Under the cargo floor of a drone, two parallel 25 mm square beams run across the aircraft with 370 mm clear between them. Please design the member that joins them and holds up the middle of the floor. Each aircraft has two, 100 mm to either side of the centreline, so 100 a year.

The floor is bonded to its top, which must be level with the beams' tops. Its end faces are joined all round to the beams, and the finished frame then goes through an oven. Worst load in flight: the full 1,000 N of cargo bearing on the middle of one member. A hard landing adds to that. Keep it light. Rain and mud reach it from below.

Square tube gives a flat top for bonding and square ends for welding. I take 25 x 25 x 1.5 mm in 6061, as high as the beams it meets, sawn to 370 mm.

With 1,000 N at mid-span the moment is 1,000 x 370 / 4 = 92.5 N m. The section modulus is about 1,000 mm³, so the stress is 92 MPa, leaving the vent aside. The welded ends see up to half of that, 46 MPa, and freshly welded 6061 yields there at roughly 110 MPa. That leaves little for a hard landing. The frame is therefore solution-treated and aged to T6 after welding.

Closed ends would trap air in the oven. A 3 mm hole in the middle of the underside lets it out, and any water too. But there the cargo pulls hardest on the tube, and the stress at the hole's edge peaks at about three times 92 MPa, some 280 MPa, where even T6 yields. A single load does little harm, but repeated ones can start a crack. Before the part is made, the hole must move 90 mm along the underside from the middle: the moment there is about half, and the peak about 140 MPa. Powder coating protects the outside.

The part in FreeCAD (millimetres):

```python
"""Cross beam."""

import FreeCAD as App
import Part
from FreeCAD import Vector

GEAR_D = 40
VENT_D = 3
HANGER_X = 230
BEAM_W = 25
BEAM_WALL = 1.5
BEAM_CORNER = 2
ROD_X = HANGER_X - (GEAR_D + BEAM_W) / 2
CROSS_BEAM_LENGTH = 2 * ROD_X - BEAM_W


def rounded_bar(width, corner):
    bar = Part.makeBox(width, CROSS_BEAM_LENGTH, width,
                       Vector(-width / 2, -CROSS_BEAM_LENGTH / 2, -width / 2))
    long_edges = [e for e in bar.Edges if abs(e.Length - CROSS_BEAM_LENGTH) < 1e-6]
    return bar.makeFillet(corner, long_edges)


beam = rounded_bar(BEAM_W, BEAM_CORNER)
beam = beam.cut(rounded_bar(BEAM_W - 2 * BEAM_WALL, BEAM_CORNER - BEAM_WALL))
beam = beam.cut(Part.makeCylinder(VENT_D / 2, BEAM_W, Vector(0, 0, -BEAM_W)))

result = beam
Part.show(result)
```
